- Needed: 24 a year, one for each drone.
- Job: spreads the nose leg's landing load sideways into two lengthwise beams.
- Datum: the steering axis, at the underside of a 3 mm aluminium floor, which reaches 92 mm to each side.
- Leg housing: a tube 58 mm across passes up through the part and the floor. A flange on it, 72 mm across, pushes up from below. The flange can be set 10 to 14 mm under the floor.
- Lengthwise beams: 20 mm wide, on top of the floor, centred 90 mm to each side.
- Load: 4 kN upward from the flange.
- Room: 55 mm fore and aft, 120 mm to each side.
- The joint to floor and housing is permanent. The belly can be damp.

Seen from the side beams, this is a short beam loaded in its middle, with a large hole just where it bends most. Half the load on a 90 mm arm gives 2 kN × 90 mm = 180 N m.

I make the middle 86 mm wide. Beside the 58.2 mm hole that leaves 27.8 mm of metal. At 12 mm thick the stress is 180,000 / 667 = 270 MPa. 6061-T6, with a yield near 240 MPa, would have nothing in hand, so the plate is 7075-T6.

The bending falls toward the ends, so the outline tapers to 28 mm there. The ends reach 100 mm from the axis, level with the outer faces of the side beams. The outline is four arcs joined by tangents, without notches, and is cut by water jet, since a laser's heat can leave fine cracks in the edges of 7075. The hole is cut undersize and then bored to 58.2 mm, because the jet's taper through 12 mm could use up the room for glue. The hole leaves 0.1 mm all round for glue. The plate is anodised.

The part in CadQuery (millimetres):

```python
"""Leg beam. The origin lies on the steering axis at half the plate's thickness, 6 mm below the floor's underside; y runs sideways."""

import math
import cadquery as cq

GLUE = 0.1  # bond line

FLOOR_HALF = 92
HEADSET_D = 58
LEG_BEAM = (86, 28, 12)

middle, end = LEG_BEAM[0] / 2, LEG_BEAM[1] / 2  # radii of the outline
tip = FLOOR_HALF + 8
end_y = tip - end

# where the straight flanks touch the middle and end arcs
angle = math.asin((middle - end) / end_y)
mx, my = middle * math.cos(angle), middle * math.sin(angle)
ex, ey = end * math.cos(angle), end_y + end * math.sin(angle)

result = (
    cq.Workplane("XY")
    .moveTo(ex, -ey)
    .lineTo(mx, -my)
    .threePointArc((middle, 0), (mx, my))
    .lineTo(ex, ey)
    .threePointArc((0, tip), (-ex, ey))
    .lineTo(-mx, my)
    .threePointArc((-middle, 0), (-mx, -my))
    .lineTo(-ex, -ey)
    .threePointArc((0, -tip), (ex, -ey))
    .close()
    .extrude(LEG_BEAM[2] / 2, both=True)
    .faces(">Z")
    .workplane(origin=(0, 0, 0))
    .hole(HEADSET_D + 2 * GLUE)
)
```
